- Upright of a wafer lift, 354 mm tall. It guides a carriage beside a vertical ball screw. Datum: screw axis x = y = 0, lower end z = 0, front +x.
- Two rails, 12 wide and 340 long, centred at y ±44 on the plane x = 13. Each has 13 M3 screws at 25 pitch, centred on mid-height.
- The nut's carrier, 46 wide, runs in front of and around the screw, back to x = -17.
- The rails stand 8 high, and their guide blocks reach out to y ±57.5. The carriage passes in front at x = 26; its flag and vane pass the sides at y ±72.
- End plates: four M5 at x -43.5 and 12.5, y ±63; two 4 mm dowels at x 9.5, y ±35.
- Sensor plate on the face y = 71: two M3 at x 2, z 279.5 and 314.5. Behind it, screw tips stand 0.5 proud at x 6, z 307.5 and x 14, z 286.5. Cord mount: two M3 at x -1.5 and 11.5, z 224.
- An oiler's needle must reach the rail at y -44 from the side.
- Worst steady load: 0.96 kN on each of four guide blocks, 52 apart in height.
- Dry room air; 200 a year.

The section is the same from end to end, so 200 a year justify an extrusion die. 6063-T6 extrudes well into thin walls, and anodising suits the dry room.

An open channel, 60 wide with its floor at x = -22, clears the nut's carrier by 7 each side and 5 behind. Closed chambers with outer walls of 3.5 to 4 mm flank it and keep the column light and stiff in twist. The ledges under the rails are 8 thick, which gives the M3 screws a full thread.

An extruded face is not straight enough for rails. Both seats are therefore milled, each with a 1.5 high inner edge to push its rail against, in the same set-up as the ends. The dowel holes are reamed from those seats, so the end plates, and with them the screw, line up with the rails.

The end screws enter solid corners. Side holes are drilled in a jig, and a 3 mm hole through the front lip admits the oiler's needle.

CAD program (CadQuery, mm):

```python
"""Column."""

import cadquery as cq

PITCH = {2: 0.4, 3: 0.5, 4: 0.7, 5: 0.8, 6: 1}
CLEAR = {2: 2.2, 3: 3.4, 4: 4.5, 5: 5.5, 6: 6.6}
TAP_DEEP = {3: 7.5, 4: 10, 5: 12}  # blind threads
REAM_STOCK, REAM_PAST = 0.2, 1  # the drill before a reamer is so much smaller, and goes so much deeper
PIN_TIGHT = 0.02
DOWEL_D = 4
DOWEL_IN = 6
FOOT_T = 13  # the foot plate under the column; heights named _Z count from its underside
COLUMN_L, COLUMN_W = 354, 142
COLUMN_BACK, COLUMN_FRONT = -50, 24
COLUMN_CORNER, COLUMN_NOSE = 3, 1
COLUMN_WALL = 4
LIP_Y, LIP_ROOT_Y, LIP_ROOT_X = 64, 58.5, 18
LEDGE_X, LEDGE_T = 13, 8  # the rails' seats
CHANNEL_W, CHANNEL_FLOOR = 60, -22
DATUM_H = 1.5  # the milled edges that the rails are pushed against
FLUTES, FLUTE_PITCH, FLUTE_X, FLUTE_R, FLUTE_DEEP = 14, 3.3, -13.5, 1.5, 0.5
PORTS = [(x, y) for x in (-43.5, 12.5) for y in (-63, 63)]
PORT_WALL = 7  # from a screw port's centre to the side chamber
COLUMN_DOWELS = [(9.5, y) for y in (-35, 35)]  # they put the end plates' bearing seats in line with the rails
OIL_HOLE_X, OIL_HOLE_Z, OIL_HOLE_D = 20, 202, 3  # with the carriage run past it, an oiler's needle reaches the near rail
RAIL_Y = 44
RAIL_W = 12
RAIL_HOLES = 13
RAIL_PITCH = 25
RAIL_Z = FOOT_T + COLUMN_L / 2
RAIL_EDGE = RAIL_Y - RAIL_W / 2
RAIL_SCREWS = [(y, RAIL_Z + (k - (RAIL_HOLES - 1) / 2) * RAIL_PITCH) for y in (-RAIL_Y, RAIL_Y) for k in range(RAIL_HOLES)]
SENSOR_X, SENSOR_Z = 18, 310  # its face and middle
SENSOR_D = 16
SENSOR_HOLES = [(-SENSOR_D / 2 - side * 4, side * 10.5) for side in (-1, 1)]
SENSOR_TIP_ROOM = 1.5  # in the column, for the tips of the sensor's screws
SENSOR_PLATE_HOLES = [(-16, z) for z in (-17.5, 17.5)]
TIE_X = 5
TIE_Z = 237
TIE_MOUNT_HOLES = [(x, 0) for x in (-6.5, 6.5)]


def bore(body, face, points, d, depth):
    """Holes that go into the body from a workplane that faces out of it."""
    return body.copyWorkplane(face).pushPoints(points).hole(d, depth)


def tap(body, face, points, d):
    """Blind threads, drilled three pitches deeper."""
    depth = TAP_DEEP[d]
    body = bore(body, face, points, d, depth)
    return bore(body, face, points, d - PITCH[d], depth + 3 * PITCH[d])


def ream(body, face, points, d, depth):
    body = bore(body, face, points, d, depth)
    return bore(body, face, points, round(d - REAM_STOCK, 1), depth + REAM_PAST)


def far_side(x, z):
    """The column's far side, with z as its first axis and x as its second."""
    return cq.Workplane("ZX", origin=(x, COLUMN_W / 2, z - FOOT_T))


def zx(points):
    return [(z, x) for x, z in points]


half = COLUMN_W / 2
side = [(COLUMN_BACK, half - COLUMN_CORNER), (COLUMN_BACK + COLUMN_CORNER, half), (COLUMN_FRONT - COLUMN_NOSE, half),
        (COLUMN_FRONT, half - COLUMN_NOSE), (COLUMN_FRONT, LIP_Y), (LIP_ROOT_X, LIP_ROOT_Y), (LEDGE_X, LIP_ROOT_Y),
        (LEDGE_X, RAIL_EDGE), (LEDGE_X + DATUM_H, RAIL_EDGE), (LEDGE_X + DATUM_H, CHANNEL_W / 2), (CHANNEL_FLOOR, CHANNEL_W / 2)]
back, web = COLUMN_BACK + COLUMN_WALL, CHANNEL_W / 2 + COLUMN_WALL
port_x, port_y = PORTS[1]

side_chamber = (
    cq.Workplane("XY")
    .polyline([(back, web), (LEDGE_X - LEDGE_T, web), (LEDGE_X - LEDGE_T, half - COLUMN_WALL),
               (port_x + PORT_WALL, half - COLUMN_WALL), (port_x + PORT_WALL, port_y - PORT_WALL), (back, port_y - PORT_WALL)])
    .close()
    .extrude(COLUMN_L)
    .edges("|Z")
    .fillet(COLUMN_CORNER)
)
back_chamber = (
    cq.Workplane("XY")
    .center((back + CHANNEL_FLOOR - COLUMN_WALL) / 2, 0)
    .rect(CHANNEL_FLOOR - COLUMN_WALL - back, CHANNEL_W)
    .extrude(COLUMN_L)
    .edges("|Z")
    .fillet(COLUMN_CORNER)
)
flutes = (
    cq.Workplane("XY")
    .center(FLUTE_X, 0)
    .rarray(FLUTE_PITCH, COLUMN_W + 2 * (FLUTE_R - FLUTE_DEEP), FLUTES, 2)
    .circle(FLUTE_R)
    .extrude(COLUMN_L)
)

column = (
    cq.Workplane("XY")
    .polyline([(x, -y) for x, y in side] + side[::-1])
    .close()
    .extrude(COLUMN_L)
    .edges("|Z")
    .edges(cq.selectors.BoxSelector((CHANNEL_FLOOR - 1, -CHANNEL_W, 0), (CHANNEL_FLOOR + 1, CHANNEL_W, COLUMN_L)))
    .fillet(COLUMN_CORNER)
    .cut(side_chamber)
    .cut(side_chamber.mirror("XZ"))
    .cut(back_chamber)
    .cut(flutes)
)

column = bore(column, cq.Workplane("YZ", origin=(LEDGE_X, 0, -FOOT_T)), RAIL_SCREWS, 3, LEDGE_T)
for end in (cq.Workplane("XY").workplane(invert=True), cq.Workplane("XY", origin=(0, 0, COLUMN_L))):
    column = tap(column, end, PORTS, 5)
    column = ream(column, end, COLUMN_DOWELS, DOWEL_D - PIN_TIGHT, DOWEL_IN)
column = bore(column, far_side(SENSOR_X, SENSOR_Z), zx(SENSOR_PLATE_HOLES), 3, COLUMN_WALL + COLUMN_CORNER)
column = bore(column, far_side(SENSOR_X, SENSOR_Z), zx(SENSOR_HOLES), CLEAR[3], SENSOR_TIP_ROOM)
column = tap(column, far_side(TIE_X, TIE_Z), zx(TIE_MOUNT_HOLES), 3)  # the rear one runs out into the side chamber
column = bore(column, cq.Workplane("XZ", origin=(0, -COLUMN_W / 2, -FOOT_T)), [(OIL_HOLE_X, OIL_HOLE_Z)],
              OIL_HOLE_D, COLUMN_W / 2 - LIP_ROOT_Y)

result = column
```
